Each of a toy shuttle's three landing wheels needs an axle pin, which makes 300,000 a year. The wheel is 2.2 mm wide with a 1.95 mm bore and must spin freely. It sits in a fork 5 mm wide overall, whose slot is 2.5 mm wide and whose two cheeks have 1.8 mm holes right through. The pin goes in from one side by hand, stays in by itself and may not stand out of the fork. At worst a hand on the shuttle puts 15 N on one wheel, indoors and dry.

With 15 N spread over the wheel and the cheeks 2.5 mm apart, the bending moment is 15 x (0.625 − 0.275) = 5.3 N mm. On a 1.7 mm pin that gives 11 MPa, so ABS is strong enough and no metal is needed.

The pin is 4.8 mm long, 0.1 mm short of the fork's face at each end. Its middle is smooth and 0.25 mm thinner than the wheel's bore. Towards each end four ribs stand 1.9 mm across and crush into the 1.8 mm holes. They still pass through the 1.95 mm wheel bore. The leading ribs are flattened by the first cheek on the way in, so the trailing set does most of the holding. That set enters the first cheek with its inner ends leading. Square ends would stand 0.05 mm higher than the hole's wall and be shaved off rather than crushed. So the inner ends of both sets slope up over 0.2 mm, since either end may go in first. Tapered ends help a child find the hole.

It is moulded lying down, parted along its axis, with the gate on one end, away from the running surface. On a pin just as long as the fork is wide, a gate stub of 0.1 mm would stand out by that much. The 0.1 mm that the pin is short at each end keeps the stub inside the fork.

CAD program (FreeCAD, mm):

```python
"""Gear pin. Smooth where the wheel runs, and ribbed in the fork's two cheeks."""

import FreeCAD as App
import Part
from FreeCAD import Vector

SLIP = 0.02  # the core's radius narrows by this much toward each end
CLEAR = 0.1  # a peg's tapered core is this much thinner than its socket, so that within the moulds' scatter only its ribs grip
CRUSH, RIB = 0.1, 0.3  # crush ribs stand this much over their bore, and four take about 11 N to push home; half their width at the root
GAP = 0.1  # between faces that pass each other
LEAD = 0.3  # the ribs stop this far short of the pin's ends
RISE = 0.2  # the ribs' inner ends slope up over this length, so that the first cheek crushes them and doesn't shave them
GEAR_WHEEL_W = 2.2
GEAR_W, GEAR_PIN_D = 5, 1.8
GEAR_PIN_L = GEAR_W - 0.2  # short of the fork by 0.1 at each end, which hides the gate's stub
Z = Vector(0, 0, 1)


def ribs(at, way, d, length, rise, count=4):
    """V-ribs on what is pressed for good into a bore of d. They ramp down toward its tip, and are crushed to whatever size the bore has. They also slope up out of the core at their other end, over the rise."""
    crest, ramp = (d + CRUSH) / 2, min(0.6, length / 3)
    stations = [(0, crest - CRUSH - SLIP), (rise, crest), (length - ramp, crest), (length, crest - CRUSH)]
    sections = []
    for z, r in stations:
        a, b, c = Vector(r - RIB, -RIB, z), Vector(r, 0, z), Vector(r - RIB, RIB, z)
        sections.append(Part.makePolygon([a, b, c, a]))
    rib = Part.makeLoft(sections, True, True)
    shapes = []
    for k in range(count):
        frame = App.Placement(at, App.Rotation(Z, way) * App.Rotation(Z, 360 * k / count))
        shapes.append(rib.transformed(frame.toMatrix()))
    return shapes


r, half, seat = (GEAR_PIN_D - CLEAR) / 2, GEAR_PIN_L / 2, GEAR_WHEEL_W / 2
core = Part.makeCylinder(r, 2 * seat, Vector(0, 0, -seat))
added = []
for s in (-1, 1):
    way = Z * s
    added.append(Part.makeCone(r, r - SLIP, half - 0.2 - seat, way * seat, way))
    added.append(Part.makeCone(r - SLIP, r - 0.2, 0.2, way * (half - 0.2), way))
core = core.multiFuse(added).removeSplitter()

pressed = []
for s in (-1, 1):
    pressed += ribs(Z * (s * (GEAR_WHEEL_W / 2 + GAP)), Z * s, GEAR_PIN_D, (GEAR_PIN_L - GEAR_WHEEL_W) / 2 - LEAD - GAP, RISE)

result = core.multiFuse(pressed).removeSplitter()
Part.show(result)
```
